A toothed belt pulls the carriage of a robot's long axis, and this part joins the two without play. The carriage is a plate 10 mm thick with two holes for M4 x 20 screws, 16 mm apart, 7.5 mm above the belt's pitch line; the belt (15 mm wide, 3 mm pitch, 0.8 mm from pitch line to back) runs parallel to the plate with its middle 28 mm behind it, teeth down. A bought toothed plate, 27 mm long, clamps it from below with two M3 x 10 screws 21 mm apart across the belt, 5.8 mm of each entering the part. A fixed beam passes 16.4 mm above the pitch line, and a panel stands 47 mm behind the plate. The motor can pull with 120 N either way; we build 300 a year in a dry, enclosed space.

The belt's pull must pass from a line 28 mm behind the carriage into two screws. A solid block does this with the least give, and it is a short milling job in 6061.

It is 27 mm long, matching the clamp plate's nine teeth, and 42 mm deep, enough to pass the belt and hold both M3 threads. Its height of 14.4 mm leaves 2 mm under the fixed beam.

The belt's back lies in a channel 15.6 mm wide and 0.8 mm deep, the distance from pitch line to back. The clamp plate therefore presses the belt against a flat floor, and the channel's sides keep the belt straight.

At 120 N the moment on the carriage is 120 x 28 = 3,360 N mm. Over the 16 mm between the M4 screws that is 210 N, which their 10 mm of thread takes easily. In the dry case the block needs no coating.

CAD program (CadQuery, mm):

```python
"""X belt lock, drawn where it sits on the robot's arm: x runs along the belt, y to the rear, z up.
The carriage plate's rear face is at y = 550, the belt's middle at y = 578 and its pitch line at z = -122.45."""

import math
import cadquery as cq

SIDES = (1, -1)
PITCH = {3: 0.5, 4: 0.7}  # ISO metric coarse


def thread(body, plane, points, d, length, grip):
    """Blind tapped holes for screws whose heads sit on the plane; grip: what lies between the head's seat and the thread."""
    depth = round(length + 2 * PITCH[d], 1)
    tapped = cq.Workplane(plane).workplane(offset=grip).pushPoints(points).circle(d / 2).extrude(depth - grip)
    core = cq.Workplane(plane).workplane(offset=depth).pushPoints(points).circle((d - PITCH[d]) / 2).extrude(2 * PITCH[d])
    return body.cut(tapped).cut(core)


# HTD 3M
BELT_PITCH = 3
BELT_WIDE = 15
BELT_BACK = 0.8
PULLEY_TEETH = 20
CLAMP_TEETH = 9
CLAMP_TOP = 4.2

X_DRIVE = (256, 419)
X_BELT_Y = 578
ARM = (46, 0, 551)
ARM_Y = (25, 540)
X_CARRIAGE_T = 10
CLAMP_TOOTH = 69  # from the motor's pulley
X_CLAMP_AT = (
    X_DRIVE[0] - (CLAMP_TOOTH + 0.5) * BELT_PITCH - ARM[0],
    X_BELT_Y,
    X_DRIVE[1] + PULLEY_TEETH * BELT_PITCH / math.tau - ARM[2],
)
LOCK_HALF = CLAMP_TEETH * BELT_PITCH / 2
LOCK_PITCH = 16
X_LOCK_TOP = -108

start, end = ARM_Y[1] + X_CARRIAGE_T, X_BELT_Y + BELT_WIDE / 2 + 6.5
lock = (
    cq.Workplane("XY", origin=(X_CLAMP_AT[0], (start + end) / 2, X_CLAMP_AT[2]))
    .rect(2 * LOCK_HALF, end - start)
    .extrude(X_LOCK_TOP - X_CLAMP_AT[2])
    .edges("|Z")
    .fillet(1)
)

# belt channel
lock = lock.cut(
    cq.Workplane("XY", origin=X_CLAMP_AT).box(2 * CLAMP_TEETH * BELT_PITCH, BELT_WIDE + 0.6, 2 * BELT_BACK)
)

# screws from the carriage plate
lock_seat = cq.Plane(origin=(X_CLAMP_AT[0], ARM_Y[1], -115), xDir=(1, 0, 0), normal=(0, 1, 0))
lock = thread(lock, lock_seat, [(s * LOCK_PITCH / 2, 0) for s in SIDES], 4, 20, X_CARRIAGE_T)

# screws from the belt clamp below
clamp_seat = cq.Plane(
    origin=(X_CLAMP_AT[0], X_CLAMP_AT[1], X_CLAMP_AT[2] - CLAMP_TOP), xDir=(1, 0, 0), normal=(0, 0, 1)
)
lock = thread(lock, clamp_seat, [(0, s * (BELT_WIDE / 2 + 3)) for s in SIDES], 3, 10, CLAMP_TOP)

result = lock
```
